Background: a low side panel hides the scrubbing rollers and drive wheel of a cleaning robot. Cleaners take it off by hand, without tools, whenever they change a roller.

Coordinates: x outboard from the centreline, y rearward from the middle, z above the floor.

- Chassis underside at z 244. Two pegs, 10 mm across and 6 long, hang from it at x 280, y −100 and 105.
- Steel stays behind the panel have ledges at z 85, at y −180 and 88.
- A drive bracket lies under the chassis out to x 254, y 120 to 230, 8 thick.
- The outer face continues that of the bumper and the rear skirt, 340 from the centreline at its widest. The bumper ends near y −222 (−190 above z 208), its hem at z 54. The rear skirt begins near y 226, its hem at z 128.
- The squeegee sweeps outside a 400 mm radius about x 0, y −35, up to z 115.
- At least 20 mm above the floor. Knocks, water, detergent.
- 1,000 a year.

A curved panel that gets knocked and handled every week suits a tough moulded plastic: PC-ABS with a 3 mm wall.

Its top turns inward as a flange under the chassis. A 10.8 mm hole there fits one peg, and a slot of the same width, 13.8 long, fits the other, so shrinkage along the panel does no harm. The pegs only locate it. The inner wall is plain at the stays, where bonded magnets can stand on the ledges and hold. A pull at the hem tilts the panel, and it drops off the pegs with no screw or catch to break.

The flange is cut back to x 263 beside the drive bracket, with 9 mm to spare.

The hem starts at z 54 to meet the bumper, drops to 26 to hide the rollers, and rises behind y 168 to 128. That keeps it about 10 mm inside the squeegee's sweep and meets the rear skirt. The ends follow their neighbours with narrow gaps.

The model, in build123d:

```python
"""Right skirt. It lies at negative x: the left one is drawn, then mirrored."""

import math
from dataclasses import dataclass, field
from functools import cache
from build123d import *

X = Vector(1, 0, 0)
Z = Vector(0, 0, 1)
WALL = 3
WIDEST_Y = 56
OVAL = 0.22
BASE_ROW = (340, -389, 328, 10.5, 3.8)  # half width, front y, rear y, fullness of the front and of the rear
BASE_PROFILE = [(0, 0, 20, 20), (11, 4, 205, 216), (13, 7, 212, 225), (20, 15, 219, 233), (26, 22, 221, 235), (36, 31, 222, 244), (80, 80, 222, 244)]  # set in at the front and the sides, z at the front and the sides
BUMPER_Z, SKIRT_Z, REAR_SKIRT_Z, BASE_FLANGE = 54, 26, 128, 72
BUMPER_END_Y, TONGUE_Y, TONGUE_Z, SKIRT_END_Y, NOTCH_Y = -220, -188, 206, 225, 62
SKIRT_SLOT, SKIRT_SLOT_SIZE = (304, -91), (8, 76, 2)  # a slot through the skirt's top: x and y of its middle; width, length and corner radius


def sin(degrees):
    return math.sin(math.radians(degrees))


def cos(degrees):
    return math.cos(math.radians(degrees))


def tan(degrees):
    return math.tan(math.radians(degrees))


PLATE_Z = 244
AXLE_Y = 175


def way(place, direction=Z):
    return (place * Pos(direction)).position - place.position


def spot(place, x=0, y=0, z=0):
    return (place * Pos(x, y, z)).position


def outline(corners):
    """A flat face through corners (u, v) or (u, v, radius)."""
    points = [Vector(*c[:2]) for c in corners]
    if sum(a.cross(b).Z for a, b in zip(points, points[1:] + points[:1])) < 0:
        points = points[::-1]
    face = Face(Wire.make_polygon(points))
    for u, v, radius in (c for c in corners if len(c) > 2):
        face = face.fillet_2d(radius, [face.vertices().sort_by_distance((u, v, 0))[0]])
    return face


def oblong(width, height, radius, u=0, v=0):
    return outline([(u + a * width / 2, v + b * height / 2, radius) for a, b in ((-1, -1), (1, -1), (1, 1), (-1, 1))])


def across(face, x0=-500, x1=500):
    """The prism of a face drawn in (y, z), from x0 to x1."""
    return Solid.extrude(Plane.YZ.offset(x0) * face, (x1 - x0, 0, 0))


def slab(x0, x1, y0, y1, z0, z1):
    return Solid.make_box(abs(x1 - x0), abs(y1 - y0), abs(z1 - z0), Plane((min(x0, x1), min(y0, y1), min(z0, z1))))


def peg(place, d, z0, z1, draft=0):
    """A cylinder on a place's axis from z0 to z1, d across at z0, which widens by draft degrees."""
    start = Plane(spot(place, z=z0), way(place, X), way(place) * (z1 - z0))
    length = abs(z1 - z0)
    return Solid.make_cone(d / 2, d / 2 + length * tan(draft), length, start) if draft else Solid.make_cylinder(d / 2, length, start)


def flared(place, width, height, radius, z0, z1, draft):
    """A rounded block on a place, width x height at z0, which widens toward z1 by draft degrees."""
    grow = abs(z1 - z0) * tan(draft)
    return Solid.make_loft([place * Pos(0, 0, z) * oblong(width + 2 * g, height + 2 * g, radius + g).outer_wire() for z, g in ((z0, 0), (z1, grow))], True)


@dataclass
class Moulding:
    """A moulded piece: its outer body less its room. Bosses stand in the room; the cavity forms the front cuts, the core the back cuts, and a slide the side cuts."""

    outer: Solid
    room: Solid
    pull: Vector = field(default_factory=lambda: Z)
    front: list = field(default_factory=list)
    back: list = field(default_factory=list)
    bosses: list = field(default_factory=list)
    side: list = field(default_factory=list)


def shell(form):
    """Adds a moulding to the piece being built."""
    add(form.outer)
    for cut in form.back + form.front + form.side:
        add(cut, mode=Mode.SUBTRACT)
    add(form.room.cut(*form.bosses) if form.bosses else form.room, mode=Mode.SUBTRACT)


def ease(t):
    t = min(max(t, 0), 1)
    return t * t * (3 - 2 * t)


def plan(turn, half, front, rear, full_front, full_rear):
    """A point of a rounded plan, turn degrees from the front toward +x."""
    s, c = sin(turn), cos(turn)
    full, depth = (full_front, WIDEST_Y - front) if c > 0 else (full_rear, rear - WIDEST_Y)
    reach = (1 - OVAL) * (abs(s) ** full + abs(c) ** full) ** (-1 / full) + OVAL
    return half * reach * s, WIDEST_Y - depth * reach * c


def ring(points, turns):
    return Wire([Edge.make_spline(points, periodic=True, parameters=[*turns, turns[0] + 360])])


def base_point(turn, front_in, side_in, front_z, side_z):
    here = Vector(*plan(turn, *BASE_ROW))
    inward = Z.cross(Vector(*plan(turn + 0.5, *BASE_ROW)) - Vector(*plan(turn - 0.5, *BASE_ROW))).normalized()
    share = ease((here.Y + 340) / 170)
    inset = front_in + (side_in - front_in) * share
    if inset > 40:
        half, front, rear, *full = BASE_ROW
        here, inset = Vector(*plan(turn, half - inset, front + inset, rear - inset, *full)), 0
    return here + inward * inset + Z * (front_z + (side_z - front_z) * share)


def base_loft(profile, start=-180):
    turns = list(range(start, start + 360, 3))
    return Solid.make_loft([ring([base_point(turn, *row) for turn in turns], turns) for row in profile], True)


@cache
def base(inset=0, start=-180):
    """The body of bumper and skirts."""
    shifts = [(1, 1), (1, 0.1), (0.9, 0.5), (0.5, 0.9), (0.4, 1), (0.4, 1), (0, 1)]  # inward and downward, for an even wall
    rows = [(a + i * inset, b + i * inset, c - d * inset, e - d * inset) for (a, b, c, e), (i, d) in zip(BASE_PROFILE, shifts)]
    return base_loft([*rows, (110, 110, 250 - inset, 250 - inset)], start)


def base_opening(start=-180):
    return base_loft([(BASE_FLANGE + 2, BASE_FLANGE + 2, 200, 200), (BASE_FLANGE - 2, BASE_FLANGE - 2, 270, 270)], start)


SKIRT_PEGS, PEG_HOLE = [Pos(280, y, PLATE_Z) for y in (-100, 105)], 10.8


def beyond_bumper_end(side):
    """All that lies behind (1) or ahead of (-1) the stepped gap between bumper and skirts."""
    corners = [(BUMPER_END_Y - 2, 0), (BUMPER_END_Y + 2, TONGUE_Z), (TONGUE_Y, TONGUE_Z + 4), (TONGUE_Y + 2, 300), (side * 600, 300), (side * 600, 0)]
    return across(Pos(-side * 2, side * 2) * outline(corners))


def drive_relief():
    return flared(Pos(0, AXLE_Y, PLATE_Z), 526, 116, 12, -14, 10, 2)


SKIRT_EDGE = [(-260, BUMPER_Z), (-160, BUMPER_Z, 40), (-100, SKIRT_Z, 40)]


def side_skirt_form():
    """It comes off by hand, to change a roller: a pull at the hem parts its magnets from the stays, and it drops off its two pegs."""
    holes = [peg(SKIRT_PEGS[0], PEG_HOLE, -WALL - 1, 1, 1), flared(SKIRT_PEGS[1], PEG_HOLE, PEG_HOLE + 3, 5, -WALL - 1, 1, 1)]
    slot = flared(Pos(*SKIRT_SLOT, PLATE_Z) * Rot(0, 0, -3), *SKIRT_SLOT_SIZE, -16, 2, 1)
    hem = across(outline([*SKIRT_EDGE, (168, SKIRT_Z, 30), (178, REAR_SKIRT_Z, 15), (400, REAR_SKIRT_Z), (400, 0), (-260, 0)]))
    notch = across(outline([(NOTCH_Y - 3, 222), (NOTCH_Y + 3, 222), (NOTCH_Y + 5, 260), (NOTCH_Y - 5, 260)]), 306, 400)
    end = across(outline([(SKIRT_END_Y + 3, 0), (SKIRT_END_Y - 3, 300), (500, 300), (500, 0)]))
    return Moulding(base(), base(WALL), Z, front=[slab(-500, 100, -500, 500, 0, 400), beyond_bumper_end(-1), end, base_opening(), drive_relief(), notch, slot, *holes], back=[hem])


@cache
def make_left_skirt():
    with BuildPart() as skirt:
        shell(side_skirt_form())
    return skirt.part


result = mirror(make_left_skirt(), Plane.YZ)
```
